Two identical links, one above the other, carry a mower's cutting head and keep it level as it rises over humps. Design one that serves in both places; that is 60,000 a year.

- Each link turns on two steel pins, 6 mm in diameter, parallel and 85 mm apart.
- The pins are held in brackets whose cheeks have their inner faces 57 mm apart, at both ends.
- A coil spring, 11 mm in diameter, hooks onto the middle of one pin of each link and runs diagonally between the two links. Keep the middle 30 mm of both pins free.
- The link swings from 14 degrees below level to 24 above, thousands of times a season, without grease.
- When the head hits a root, the lower link is pulled with 420 N and the upper one is pushed with 320 N.

The space is dry but dusty, and warm from the motor.

Both ends need wide bearings near the cheeks and nothing in the middle. That makes a frame of two arms. PA6-GF30 is strong enough and runs dry on steel pins, and injection moulding gives the whole frame at once.

Each arm ends in eyes 12 mm in diameter and 10.2 mm long. They span 56.4 mm outside, 0.3 mm clear of each cheek, and leave 36 mm free between them for the spring. The bores are 6.2 mm. A pull of 210 N an arm gives 210 / (6 x 10.2) = 3.4 MPa in them.

The arms are 3.4 mm thick and 9 mm high. They lie 2.4 mm outside the eyes' middle, so the pull also bends them: about 7 + 29 = 36 MPa, well under what this nylon bears.

A 2.5 mm web, 20 mm long, joins the arms at half length, so that they are moulded and fitted as one piece. The mould parts through the eyes, and slides form the bores.

The part in build123d (millimetres):

```python
"""Float link."""

import math
from build123d import *

THIN = 2.5
SIDES = (1, -1)
LINK = 85
PIN_D = 6
CHEEK_X = 30
SHEET = 1.5
LINK_EYE = (18, CHEEK_X - SHEET - 0.3, 12)  # from x, to x, diameter


def oblong(u0, u1, v0, v1, radius):
    return [(u0, v0, radius), (u1, v0, radius), (u1, v1, radius), (u0, v1, radius)]


def moved_in(corners, inset):
    """The outline with its edges moved inward, by one amount or one for each edge."""
    count = len(corners)
    insets = inset if isinstance(inset, list) else [inset] * count
    points = [Vector(*c[:2]) for c in corners]
    ways = [(points[(k + 1) % count] - points[k]).normalized() for k in range(count)]
    out = []
    for k, corner in enumerate(corners):
        a, b, before, after = ways[k - 1], ways[k], insets[k - 1], insets[k]
        turn = a.cross(b).Z
        point = points[k] + (b * before - a * after) / turn
        radius = corner[2] if len(corner) > 2 else 0
        out.append((point.X, point.Y, radius and max(radius - math.copysign(1, turn) * (before + after) / 2, 0.5)))
    return out


def outline(corners, level=0, inset=0, plane=Plane.XY):
    """A closed wire of lines and corner arcs at a level above the plane."""
    corners = moved_in(corners, inset)
    points = [Vector(u, v, level) for u, v, _ in corners]
    stops = []
    for k, point in enumerate(points):
        a, b = (points[k - 1] - point).normalized(), (points[(k + 1) % len(points)] - point).normalized()
        half, radius = math.radians(a.get_angle(b)) / 2, corners[k][2]
        reach = radius / math.tan(half)
        stops.append((point + a * reach, point + (a + b).normalized() * (radius / math.sin(half) - radius), point + b * reach))
    edges = []
    for k, stop in enumerate(stops):
        if corners[k][2]:
            edges.append(Edge.make_three_point_arc(*map(plane.from_local_coords, stop)))
        edges.append(Edge.make_line(plane.from_local_coords(stop[2]), plane.from_local_coords(stops[(k + 1) % len(stops)][0])))
    return Wire(edges)


def stack(corners, levels, plane=Plane.XY):
    """A drafted body: one outline lofted through levels (w, inset), its straight walls kept as true planes."""
    loft = Solid.make_loft([outline(corners, w, inset, plane) for w, inset in levels], ruled=True)
    flat = [face for face in loft.faces() if face.geom_type == GeomType.BSPLINE and face.is_planar]
    return Solid(Shell([Face(face.outer_wire()) if face in flat else face for face in loft.faces()]))


def prism(corners, w0, w1, plane=Plane.XY, inset=0):
    return Solid.extrude(Face(outline(corners, w0, inset, plane)), plane.z_dir * (w1 - w0))


def turned(profile, at=(0, 0, 0), way=(0, 0, 1)):
    """A body of revolution from points (radius, height), standing at a point."""
    return Solid.revolve(Face(Wire.make_polygon([(r, 0, h) for r, h in profile])), 360, Axis.Z).moved(Plane(at, z_dir=way).location)


def rod(diameter, start, end, at=(0, 0, 0), way=(0, 0, 1), taper=0.0):
    """A cylinder, or a cone whose radius changes by taper for each millimetre from start toward end."""
    return turned([(0, start), (diameter / 2, start), (diameter / 2 + taper * abs(end - start), end), (0, end)], at, way)


def link_bores(side):
    return [rod(PIN_D + 0.2, LINK_EYE[0] - 0.5, LINK_EYE[1] + 1, (0, y, 0), (side, 0, 0)) for y in (0, -LINK)]


x0, x1, eye = LINK_EYE
with BuildPart() as link:
    for side in SIDES:
        add([rod(eye, x0, x1, (0, y, 0), (side, 0, 0)) for y in (0, -LINK)])
        add(stack(oblong(*sorted((side * (x1 - 4.4), side * (x1 - 1))), -LINK, 0, 0), [(-4.5, 0.15), (0, 0), (4.5, 0.15)]))
    add(prism(oblong(3 - x1, x1 - 3, -LINK / 2 - 10, -LINK / 2 + 10, 0), -THIN / 2, THIN / 2))
    add(link_bores(1) + link_bores(-1), mode=Mode.SUBTRACT)

result = link.part
```
